Datum: the front face of a compact air cylinder, on its axis.
- The plate ties this cylinder to four struts that run forward to a spindle housing.
- Cylinder: 53 mm across, plus a port rib on one side that reaches 32 mm from the axis, in the direction of the struts' 40 mm spacing; 28 mm boss standing 4 mm forward; four M6 threads, 14 mm deep, on a 40 mm square.
- Struts: 10 mm diameter, tapped M5, ends 13 mm ahead of the datum, on a 40 × 63 mm rectangle. They must be located sideways.
- Strut screws must come out from behind with the cylinder in place.
- A rod nut, 22 mm over its corners, comes back to 15 mm ahead of the datum.
- Load: 739 N along the axis, both ways.
- Food hall, wiped daily. 500 a year. Room: a 105 mm circle.

I mill it from 6061 plate and anodise it. The outline is 53 × 80 mm: flush with the cylinder one way, save for the port rib, which stands 5.5 mm past one edge, and long enough the other way for the struts to stand beside it. An M5 head then starts 27.25 mm from the axis, just outside the cylinder's 26.5 mm, so a key reaches it from behind.

The thickness is 15 mm. Strut seats, 10.05 mm wide and 2 mm deep, put the strut ends at 13 mm. The M5 heads sink 5.5 mm into the rear face, with 7.5 mm of metal left under them.

The cylinder's boss locates in a 28 mm bore, 4 mm long. From there the bore opens to 36 mm, well clear of the rod nut, which comes right back to the plate's front face. M6 heads sink 6.5 mm, and screws of 20 mm then reach 11.5 mm into the cylinder's threads.

The model, in build123d:

```python
"""Plate."""

from build123d import *

EDGE = 0.5  # broken edges and lead-ins
LEAD_IN = 0.3  # at the mouths of the strut seats
CLEAR_HOLE = {4: 4.5, 5: 5.5, 6: 6.6}
LOBE_PITCH = 40
LOBE_SCREW = 6
BOSS_D = 28
PLATE_W, PLATE_H, PLATE_T, PLATE_R = 53, 80, 15, 5
PLATE_BORE = 36
PLATE_PILOT_L, PLATE_CBORE_D, PLATE_CBORE_L = 4, 10.5, 6.5
CAGE_W = 40
CAGE_H = 63
STANDOFF_SEAT_D, STANDOFF_SUNK = 10.05, 2  # the seats locate the plate on the spindle's axis
CAGE_SCREW, CAGE_CBORE_D, CAGE_GRIP = 5, 9.5, 7.5
DOWN = (Align.CENTER, Align.CENTER, Align.MAX)


def standoff_seat():
    """A flat seat that runs down from z = 0; one countersink leads into it and into the screw's hole."""
    with BuildPart() as seat:
        Cylinder(STANDOFF_SEAT_D / 2, STANDOFF_SUNK, align=DOWN)
        Cone(0, STANDOFF_SEAT_D / 2 + LEAD_IN, STANDOFF_SEAT_D / 2 + LEAD_IN, align=DOWN)
    return seat.part


with BuildPart() as plate:
    with BuildSketch():
        RectangleRounded(PLATE_W, PLATE_H, PLATE_R)
    extrude(amount=PLATE_T)
    chamfer(plate.edges().filter_by(Axis.Z, reverse=True), EDGE)
    with Locations((0, 0, PLATE_T)):
        CounterBoreHole(BOSS_D / 2, PLATE_BORE / 2, PLATE_T - PLATE_PILOT_L)
        with GridLocations(LOBE_PITCH, LOBE_PITCH, 2, 2):
            CounterBoreHole(CLEAR_HOLE[LOBE_SCREW] / 2, PLATE_CBORE_D / 2, PLATE_CBORE_L)
        with GridLocations(CAGE_W, CAGE_H, 2, 2):
            add(standoff_seat(), mode=Mode.SUBTRACT)
    with Locations(Rot(180, 0, 0)):
        CounterSinkHole(BOSS_D / 2, BOSS_D / 2 + EDGE, counter_sink_angle=90)
        with GridLocations(CAGE_W, CAGE_H, 2, 2):
            CounterBoreHole(CLEAR_HOLE[CAGE_SCREW] / 2, CAGE_CBORE_D / 2, PLATE_T - STANDOFF_SUNK - CAGE_GRIP)

result = plate.part
```
